The only control on a body-worn drive is a push key in the middle of its plastic cap. Datum: the floor of a round well in that cap, 22 mm across and 2.9 mm deep, with a 14 mm hole through the floor. Below, on a circuit board, a small switch has its plunger 4.7 mm off the well's axis and 0.3 mm under the floor; it closes at 1.6 N after a further 0.15 mm and must not be crushed. Status lamps on the board have to show through the key. Knocks and leaning on a wall mustn't press it, rain mustn't get in, and it is used in gloves at -20 °C. 30,000 a year.

One translucent TPU moulding is spring, seal and lamp window, and a clear polycarbonate disc on its middle makes that the key. The moulding's rim, about 1 mm wide, is bonded to the well's floor all round, which keeps the rain out. The disc's top stands 1.8 mm above the floor, so it lies 1.1 mm below the cap's face and a flat surface can't reach it.

Inside the rim the moulding is a skin 0.3 mm thick, 0.7 mm above the floor. The disc, 15.2 mm across and 0.8 mm thick, is bonded on the middle of the skin and leaves a web 2.4 mm wide round it. It makes the centre move as a whole; only a push on its very edge, opposite the switch, tips it instead. Under the centre a ring of 4.7 mm radius reaches down to floor level. Because it is a ring, the key can be bonded in at any angle and still meet the off-centre switch.

The disc overlaps the 14 mm hole by 0.6 mm all round, so the centre lands on the floor after 0.7 mm. The switch needs 0.45 mm, and its 1.6 N squeezes the ring by 0.07 mm, so it closes at 0.52 mm and the centre lands about 0.2 mm later.

A thicker and shorter web, with no disc, fails at this. If it is 0.5 mm thick and spans 1.2 mm, in soft TPU of 20 MPa it takes roughly 20 x (0.5 / 1.2)³ x 56 x 0.45 = 36 N to sink 0.45 mm, and several times that at -20 °C. A centre of the same TPU, 1.1 mm thick, dishes long before, so a hard push goes into the switch and not into the floor.

To sink 0.52 mm, the thin web takes about 20 x (0.3 / 2.4)³ x 55 x 0.52 = 1.1 N to bend and 20 x 0.3 x 55 x 0.52³ / (2 x 2.4³) = 1.7 N to stretch. With the switch's 1.6 N, the key closes it at about 4.4 N, or about 11 N if the cold makes the TPU four times as stiff.

The switch's plunger may hardly give after it has closed, and then the 1 mm of TPU between it and the disc is squeezed by 0.25 mm in all when the centre lands. The ring is therefore only 0.6 mm wide. With 1.2 mm² of plunger under it, that puts about 20 x 0.25 x 1.2 = 6 N on the switch, and about 24 N in that cold; a ring 1.4 mm wide puts twice as much on it. A hard push of 50 N also bends the disc by about 0.25 mm at the ring, which roughly doubles the 6 N, to 12 N. In that cold the web takes about 4 x (1.5 + 4.1) = 22 N of such a push to bend and stretch by 0.7 mm, so the switch gets at most 50 - 22 = 28 N. The switch's data sheet must allow this, or the ring must be made narrower still, which lowers it about in proportion.

The model below is the moulding alone. The disc is a plain round piece, bonded on afterwards.

The part in build123d (millimetres):

```python
"""Power button. A thin skin in a rim, bonded into the cap's well; a clear disc, bonded on its middle, makes that a stiff key. Its ring works the board's switch, and about 0.2 mm later the key lands on the well's floor. The status lamps shine through it.
z is the well's axis and points out of the cap; the well's floor lies at z = 21."""

from math import acos, sin, tan
from build123d import *

DRIVER_Z = 17
BOARD_T = 1.2
SWITCH_R, SWITCH_H, SWITCH_GAP = 4.7, 2.5, 0.3  # C&K PTS810
WELL_R, WELL_FLOOR, WELL_HOLE_R, BUTTON_TOP, BUTTON_TRAVEL = 11, 21, 7, 22.8, 0.7


def corner_arcs(corners, closed=True):
    """For each corner (x, y, radius) of a polygon: where its arc starts, its middle and where it ends."""
    spots, arcs = [Vector(*c[:2]) for c in corners], []
    for k, (c, p) in enumerate(zip(corners, spots)):
        if len(c) < 3 or not c[2] or not closed and k in (0, len(corners) - 1):
            arcs.append((p, p, p))
            continue
        back, on = (spots[k - 1] - p).normalized(), (spots[(k + 1) % len(spots)] - p).normalized()
        half = acos(back.dot(on)) / 2
        arcs.append((p + back * (c[2] / tan(half)), p + (back + on).normalized() * (c[2] / sin(half) - c[2]), p + on * (c[2] / tan(half))))
    return arcs


def outline_edges(corners, closed=True):
    arcs, edges = corner_arcs(corners, closed), []
    for k, (start, middle, end) in enumerate(arcs):
        if (end - start).length > 1e-6:
            edges.append(Edge.make_three_point_arc(start, middle, end))
        if (closed or k < len(arcs) - 1) and (arcs[(k + 1) % len(arcs)][0] - end).length > 1e-6:
            edges.append(Edge.make_line(end, arcs[(k + 1) % len(arcs)][0]))
    return edges


def outline(corners, plane=Plane.XY):
    """A polygon with rounded corners, facing the way its plane faces."""
    face = Face(Wire(outline_edges(corners)))
    return plane * (face if face.normal_at().Z > 0 else -face)


def half_section(*corners):
    """Radius and height of a round piece, to revolve about z."""
    return outline(corners, Plane.XZ)


BOARD_TOP = DRIVER_Z + BOARD_T
BUTTON_RIM_R = WELL_R - 1
BUTTON_DISC = (2 * WELL_HOLE_R + 1.2, 0.8)  # width and thickness; a piece of its own, of clear polycarbonate, whose edge lands round the well's hole

under, top, foot = WELL_FLOOR + BUTTON_TRAVEL, BUTTON_TOP - BUTTON_DISC[1], BOARD_TOP + SWITCH_H + SWITCH_GAP  # the skin lies between under and top
with BuildPart() as button:
    revolve(half_section((0, top), (WELL_R - 0.08, top, 0.3), (WELL_R - 0.04, WELL_FLOOR), (BUTTON_RIM_R, WELL_FLOOR), (BUTTON_RIM_R - 0.02, under),
                         (SWITCH_R + 0.4, under), (SWITCH_R + 0.3, foot), (SWITCH_R - 0.3, foot), (SWITCH_R - 0.4, under), (0, under)), Axis.Z)  # the ring is narrow, to spare the switch

result = button.part
```
